This side member of a rail cart's frame carries nearly everything on that side. Datum: middle of its outer face, y rearward, z up, mm.

- Like members meet it at 45°; corners at y ±1125.
- Posts and lugs, y ±1095: M8 z 47/75; M10 −46/−20; 12 mm dowels −76/18.
- Arm bracket, y −1042/−978: M10 −14/62; dowels 24. Rest: M8 (−700,33).
- Brake feet, y 240/918: M10 −2/38/76; dowels 18/57.
- Pedestal, y 380/440: M10 11/73; dowels 42.
- Caliper: M8 (968,−77) (1012,−77) (990,1) (990,39); dowels (990,−77) (990,−25).
- Drawbar: M10 (±34,−80) (±34,−60); dowels (±51,−70).
- Handrail: M8 (−620,68) (−80,68).
- Rib cleats, flush M8: y −761/−371/74/549/779, z −10/60.
- Port 25 mm at (−172,35); M5 ±48 around.
- Deck, 25 inboard: M4 y ±1040/−760/−480/−370/−90/170/420/670/780; covers, 22 inboard: M5 −688/−216.
- Unmarked dowels 8 mm. Launch: 20.8 kN spread. Two a year.

The units need one flat face with room for screws from z −80 to 76, and the deck needs a ledge. A channel gives both, and its open side lets a key reach the screws from within. I take 200 × 50 mm with 10 mm walls in 7075-T6, sawn from stock and mitred at both ends.

Spread over 2.25 m, the launch load bends it with 20.8 × 2.25/8 = 5.9 kN m. The section modulus is 139 cm³, so the stress stays under 50 MPa even with the holes taken off. The depth comes from the mounting pattern.

Screws pass through clearance holes, so where a unit has dowels, they alone set its place. Their holes are reamed with the units screwed on. The cleat screws are countersunk to leave the outer face flat. The 10 mm upper flange is thick enough to be tapped for the deck screws, so no nuts are needed there.

CAD program (build123d, mm):

```python
"""Right beam, as seen from in front of the cart. The origin is the brief's datum, but y runs forward here, so the brief's y changes sign; x runs inboard, z up."""

import math
from build123d import *

HALF_X, HALF_Y = 690, 1125
BEAM_H, BEAM_FLANGE, BEAM_WALL, BEAM_Z = 200, 50, 10, 725
BEAM_TOP, BEAM_MID = BEAM_Z + BEAM_H, BEAM_Z + BEAM_H // 2
POST_W = 40
POST_SIDE_HOLES = (47, 75)
RIB_YS = (-790, -400, 45, 520, 750)
RIB_H = 150
RIB_DECK_HOLES = [(x, back) for k, x in enumerate(range(-560, 561, 160)) for back in [(14, 36)[k % 2]]]
CLEAT_HOLES = (-35, 35)
CLEAT_BEAM_HOLE = 29
SIDE_DECK_YS, END_DECK_XS = (-1040, -760, -480, -370, -90, 170, 420, 670, 780, 1040), (-560, -280, 0, 280, 560)
FITTING_SCREWS, FITTING_DOWELS, FITTING_DOWEL_D = (-46, -20), (-76, 18), 12  # at 15 g the lower dowel shears with 160 MPa
DOWEL_D = 8
ACCESS_AT = (-172, 860)
ACCESS_SCREWS, ACCESS_PORT_D = [(y, z) for y in (-48, 48) for z in (-48, 48)], 25
COVER_POST_D = 24
STEM_COVER, CROSS_COVER = (430, 418, -911), (1360, 496, -452)  # length, width, centre y
SIDE_HANDRAIL = (-350, 893, 540)
ARM_PIVOTS = {"right": (1, -1010, 875), "left front": (-1, -190, 835), "left rear": (-1, 635, 875)}  # side, y, top; the left front arm passes under its neighbour
BRACKET_BOLTS, BRACKET_DOWELS = [(y, z) for y in (-32, 32) for z in (-64, 12)], [(y, -26) for y in (-32, 32)]
REST_AT = 310
REST_Z = -17
PEDESTAL_Y = 410
PEDESTAL_BOLTS, PEDESTAL_DOWELS = [(y, z) for y in (-30, 30) for z in (836, 898)], [(y, 867) for y in (-30, 30)]
SHAFT_Z = 945
NEAR_FOOT_Y = 240
FAR_FOOT_Y = 918
FOOT_BOLTS = (-122, -82, -44)
FOOT_DOWELS = (-102, -63)
BRAKE_Y = 1012
PARK_LANE_Y = 968
CALIPER_Y, LANE = (BRAKE_Y + PARK_LANE_Y) // 2, (BRAKE_Y - PARK_LANE_Y) // 2
CALIPER_BOLTS, CALIPER_DOWELS = [(-LANE, 748), (LANE, 748), (0, 826), (0, 864)], (748, 800)
ABSORBER_Z = 748
GUIDE_BOLTS, GUIDE_DOWELS = [(y, z) for y in (-34, 34) for z in (-3, 17)], [(y, 7) for y in (-51, 51)]
LEAD = 0.5  # lead-in chamfer
CLEAR = {4: 4.5, 5: 5.5, 6: 6.6, 8: 9, 10: 11, 12: 14}
POINT = 0.3  # a drill's point, in diameters
X = Vector(1, 0, 0)
Z = Vector(0, 0, 1)


def outline(points, plane=Plane.XY):
    """A closed sketch through corners (x, y) or (x, y, r): r rounds that corner, a negative r chamfers it."""
    spots, corners, edges = [Vector(*p[:2]) for p in points], [], []
    for k, p in enumerate(points):
        r, here = p[2] if len(p) > 2 else 0, spots[k]
        back, on = (spots[k - 1] - here).normalized(), (spots[(k + 1) % len(spots)] - here).normalized()
        half = math.radians(back.get_angle(on)) / 2
        reach = r / math.tan(half) if r > 0 else -r
        middle = here + (back + on).normalized() * (r / math.sin(half) - r) if r > 0 else None
        corners.append((here + back * reach, middle, here + on * reach))
    for (a, middle, b), following in zip(corners, corners[1:] + corners[:1]):
        if (a - b).length > 1e-6:
            edges.append(Edge.make_three_point_arc(a, middle, b) if middle is not None else Edge.make_line(a, b))
        if (following[0] - b).length > 1e-6:
            edges.append(Edge.make_line(b, following[0]))
    face = Face(Wire(edges))
    return plane * (face if face.normal_at().Z > 0 else -face)


def section(points):
    """Half the section (r, z) of a piece that is turned about Z."""
    return outline(points, Plane.XZ)


def along(point, way):
    """A place at a point, with its z along a way."""
    return Plane(Vector(*point), z_dir=way).location


def sink(points, out, steps):
    """Cuts a round hole of steps (diameter, depth) at each point of a face that looks along out."""
    rim = [(0, -steps[0][1]), *[(d / 2, -depth) for d, depth in steps], *([(0, -steps[-1][1])] if steps[-1][0] else [])]
    tool = Solid.revolve(section(rim), 360, Axis.Z)
    add([along(p, out) * tool for p in points], mode=Mode.SUBTRACT)


def holes(points, out, d, depth, blind=False, above=0):
    sink(points, out, [(d, -above), (d, depth), *([(0, depth + POINT * d)] if blind else [])])


def seats(points, out, d, depth, both=False):
    """Bores with a lead-in."""
    sink(points, out, [(d + 2 * LEAD, 0), (d, LEAD), *([(d, depth - LEAD), (d + 2 * LEAD, depth)] if both else [(d, depth)])])


def countersunk(points, out, m, depth):
    """For ISO 10642 heads."""
    sink(points, out, [(2.24 * m, 0), (CLEAR[m], (2.24 * m - CLEAR[m]) / 2), (CLEAR[m], depth)])


POST_IN = BEAM_WALL + POST_W / 2
RIB_MID = BEAM_TOP - RIB_H / 2


def channel(height, flange, wall):
    """A channel's section across Y."""
    top = height / 2
    return outline([(0, -top), (flange, -top), (flange, wall - top), (wall, wall - top), (wall, top - wall), (flange, top - wall), (flange, top), (0, top)], Plane.XZ)


def cover_posts(cover):
    length, width, y = cover
    return [(i * (length - COVER_POST_D) / 2, y + j * (width - COVER_POST_D) / 2) for i in (-1, 1) for j in (-1, 1)]


COVER_POSTS = cover_posts(STEM_COVER) + cover_posts(CROSS_COVER)
DECK_SCREWS = ([(s * (HALF_X - BEAM_FLANGE / 2), y) for s in (-1, 1) for y in SIDE_DECK_YS]
               + [(x, e * (HALF_Y - BEAM_FLANGE / 2)) for e in (-1, 1) for x in END_DECK_XS]
               + [(x, y - back) for y in RIB_YS for x, back in RIB_DECK_HOLES])


def standoffs(handrail):
    middle, z, span = handrail
    return [(middle + k * span / 2, z) for k in (-1, 1)]


def side_holes(s):
    """Clearance holes (y, z, screw) in the web of the right (1) or left (-1) side beam."""
    pivots = [(y, top) for side, y, top in ARM_PIVOTS.values() if side == s]
    return ([(e * (HALF_Y - POST_IN), BEAM_MID + z, m) for e in (-1, 1) for m, heights in ((8, POST_SIDE_HOLES), (10, FITTING_SCREWS)) for z in heights]
            + [(pivot + y, top + z, 10) for pivot, top in pivots for y, z in BRACKET_BOLTS]
            + [(pivot + s * REST_AT, top + REST_Z, 8) for pivot, top in pivots]
            + [(y, SHAFT_Z + z, 10) for y in (NEAR_FOOT_Y, FAR_FOOT_Y) for z in FOOT_BOLTS]
            + [(PEDESTAL_Y + y, z, 10) for y, z in PEDESTAL_BOLTS]
            + [(CALIPER_Y + y, z, 8) for y, z in CALIPER_BOLTS]
            + [(y, ABSORBER_Z + z, 10) for y, z in GUIDE_BOLTS]
            + [(y, z, 8) for y, z in standoffs(SIDE_HANDRAIL) if s > 0])


def side_dowels(s):
    """Reamed holes (y, z) in that web."""
    return ([(pivot + y, top + z) for side, pivot, top in ARM_PIVOTS.values() if side == s for y, z in BRACKET_DOWELS]
            + [(y, SHAFT_Z + z) for y in (NEAR_FOOT_Y, FAR_FOOT_Y) for z in FOOT_DOWELS]
            + [(PEDESTAL_Y + y, z) for y, z in PEDESTAL_DOWELS]
            + [(CALIPER_Y, z) for z in CALIPER_DOWELS]
            + [(y, ABSORBER_Z + z) for y, z in GUIDE_DOWELS])


def mitred_beam(half):
    with BuildPart() as beam:
        extrude(channel(BEAM_H, BEAM_FLANGE, BEAM_WALL), half, both=True)
        for e in (-1, 1):
            split(bisect_by=Plane((0, e * half, 0), z_dir=(-1, -e, 0)))
    return beam.part


s = 1

with BuildPart() as beam:
    add(mitred_beam(HALF_Y))
    for m in (8, 10):
        holes([(0, -s * y, z - BEAM_MID) for y, z, size in side_holes(s) if size == m], -X, CLEAR[m], BEAM_WALL)
    seats([(0, -s * y, z - BEAM_MID) for y, z in side_dowels(s)], -X, DOWEL_D, BEAM_WALL)
    seats([(0, e * (HALF_Y - POST_IN), z) for e in (-1, 1) for z in FITTING_DOWELS], -X, FITTING_DOWEL_D, BEAM_WALL)
    for d, spots in ((ACCESS_PORT_D, [(0, 0)]), (5, ACCESS_SCREWS)) if s > 0 else ():
        holes([(0, -ACCESS_AT[0] - y, ACCESS_AT[1] + z - BEAM_MID) for y, z in spots], -X, d, BEAM_WALL)
    countersunk([(0, -s * (y + CLEAT_BEAM_HOLE), RIB_MID + z - BEAM_MID) for y in RIB_YS for z in CLEAT_HOLES], -X, 8, BEAM_WALL)
    for m, spots in ((4, DECK_SCREWS), (5, COVER_POSTS)):
        holes([(HALF_X - s * x, -s * y, BEAM_H / 2) for x, y in spots if s * x > HALF_X - BEAM_FLANGE], Z, m, BEAM_WALL)

result = beam.part
```
